The carriage joins ball nut and rod in an electric cylinder and keeps both from turning. Lengths run forward from the nut's shoulder.
- Nut: nose M26 x 1.5, 12 mm long. A 16 mm screw passes through.
- Rod: 25 mm tube with M24 x 1 on its last 14 mm, ending at 28.4 mm.
- The front face, at 48.4 mm, is the forward stop.
- Three 625 bearings at 18 mm, at 0, 90 and 270 degrees, their inner rings seated 22 mm from the axis. Each axle has a 5 mm journal, 3 mm of it in the carriage, then M4 to 10.5 mm from the axis. Load 225 N each.
- At 180 degrees: a magnet 10 x 4 mm at 8 mm, and grease entry at 18 mm.
- Room: a 47 mm bore, with a flat at 21.3 mm on the 180 degree side. At 0, 90 and 270 degrees it has tracks 21 mm wide, their floors 29 mm from the axis. In these roll the wheels: the bearings in nylon tyres 20.9 mm across, which reach in to 20.8 mm from the axis.
- Thrust 3,300 N both ways; the nut must not unscrew.

Nut and rod must share one axis, so the carriage is turned from 6061-T6 bar, 45 mm across, with a threaded socket in each end. The rod's thread only pulls; a 25 H7 pilot, 7.5 mm long, centres it. Thrust on the 9.5 mm of M24 thread gives about 9 MPa in shear.

Four flats, 20.3 mm from the axis, leave 1 mm to the body's own flat and give the cross holes a square start. The wheels sit at 18 mm, between the two sockets, where the bore is only 18 mm and the wall is thick enough for the axle threads. Bosses 8 mm across touch the bearings' inner rings alone. Each has a reamed 5 mm seat ahead of its M4, so the side load rests on the plain journal and not on the thread.

The magnet lies flush in a 10.1 mm pocket. A 3 mm hole lets grease in to the screw, and an M4 set screw at 5 mm locks the nut.

The part in OpenSCAD (millimetres):

```openscad
// Carriage.

$fn = 96;

STROKE = 100;
PROFILE_L = 96.4 + STROKE;
EDGE = 0.5;  // edge break and lead-in
SPIGOT_L = 4;
BUMPER_T = 4;
BUMPER_SUNK = 2;
M4 = 4;
NUT_L = 36;
NUT_THREAD = 26;
CARRIAGE_D = 45;
CARRIAGE_FLAT = 20.3;
CARRIAGE_BORE = 18;
CARRIAGE_L = PROFILE_L - 2 * (SPIGOT_L - BUMPER_SUNK + BUMPER_T) - STROKE - NUT_L;
NUT_SOCKET = 15;
ROD_SOCKET = 20;
ROD_PILOT = 7.5;
RELIEF_L = 3;
UNDERCUT = 0.4;
WHEEL_Z = 18;
WHEEL_ANGLES = [90, 0, 270];
BOSS_D = 8;
BOSS_TOP = 22;
ROLLER_BORE = 5;
AXLE_SEAT = 3;
AXLE_RUN_OUT = 2;
MAGNET_T = 4;
MAGNET_POCKET_D = 10.1;
MAGNET_Z = 8;
GREASE_WAY_D = 3;
NUT_LOCK_Z = 5;
ROD_D = 25;
ROD_THREAD = 24;
eps = 0.01;

// A half section from [diameter, z] corners, to be revolved about z.
module section(points) {
    polygon([for (p = points) [p[0] / 2, p[1]]]);
}

// Children face outward at that angle about the axis.
module radial(angle, radius, z) {
    rotate([0, 0, angle]) translate([radius, 0, z]) rotate([0, 90, 0]) children();
}

// On a guide wheel's axle, in the carriage's frame.
module wheel_seat(angle, radius = BOSS_TOP) {
    radial(angle, radius, WHEEL_Z) children();
}

// A cutter that goes down from the face it opens.
module bore(d, depth) {
    translate([0, 0, -depth]) cylinder(d = d, h = depth + eps);
}

floor_z = CARRIAGE_L - ROD_SOCKET;
pilot = CARRIAGE_L - ROD_PILOT;

module body() {
    intersection() {
        rotate_extrude() section([
            [NUT_THREAD + 2 * EDGE, 0],
            [CARRIAGE_D - 2, 0],
            [CARRIAGE_D, 1],
            [CARRIAGE_D, CARRIAGE_L - 1],
            [CARRIAGE_D - 2, CARRIAGE_L],
            [ROD_D + 2 * EDGE, CARRIAGE_L],
            [ROD_D, CARRIAGE_L - EDGE],
            [ROD_D, pilot],
            [ROD_THREAD, pilot],
            [ROD_THREAD, floor_z + RELIEF_L],
            [ROD_THREAD + UNDERCUT, floor_z + RELIEF_L],
            [ROD_THREAD + UNDERCUT, floor_z],
            [CARRIAGE_BORE, floor_z],
            [CARRIAGE_BORE, NUT_SOCKET],
            [NUT_THREAD + UNDERCUT, NUT_SOCKET],
            [NUT_THREAD + UNDERCUT, NUT_SOCKET - RELIEF_L],
            [NUT_THREAD, NUT_SOCKET - RELIEF_L],
            [NUT_THREAD, EDGE]
        ]);
        translate([0, 0, CARRIAGE_L / 2])
            cube([2 * CARRIAGE_FLAT, 2 * CARRIAGE_FLAT, CARRIAGE_L + 2], center = true);
    }
}

difference() {
    union() {
        body();
        for (angle = WHEEL_ANGLES)
            wheel_seat(angle, CARRIAGE_FLAT - 1)
                cylinder(d = BOSS_D, h = BOSS_TOP - CARRIAGE_FLAT + 1);
    }
    for (angle = WHEEL_ANGLES)
        wheel_seat(angle) {
            bore(ROLLER_BORE, AXLE_SEAT + AXLE_RUN_OUT);
            bore(M4, BOSS_TOP);
        }
    radial(180, CARRIAGE_FLAT, MAGNET_Z) bore(MAGNET_POCKET_D, MAGNET_T);
    radial(180, CARRIAGE_FLAT, WHEEL_Z) bore(GREASE_WAY_D, CARRIAGE_FLAT);
    radial(0, CARRIAGE_FLAT, NUT_LOCK_Z) bore(M4, CARRIAGE_FLAT);
}
```
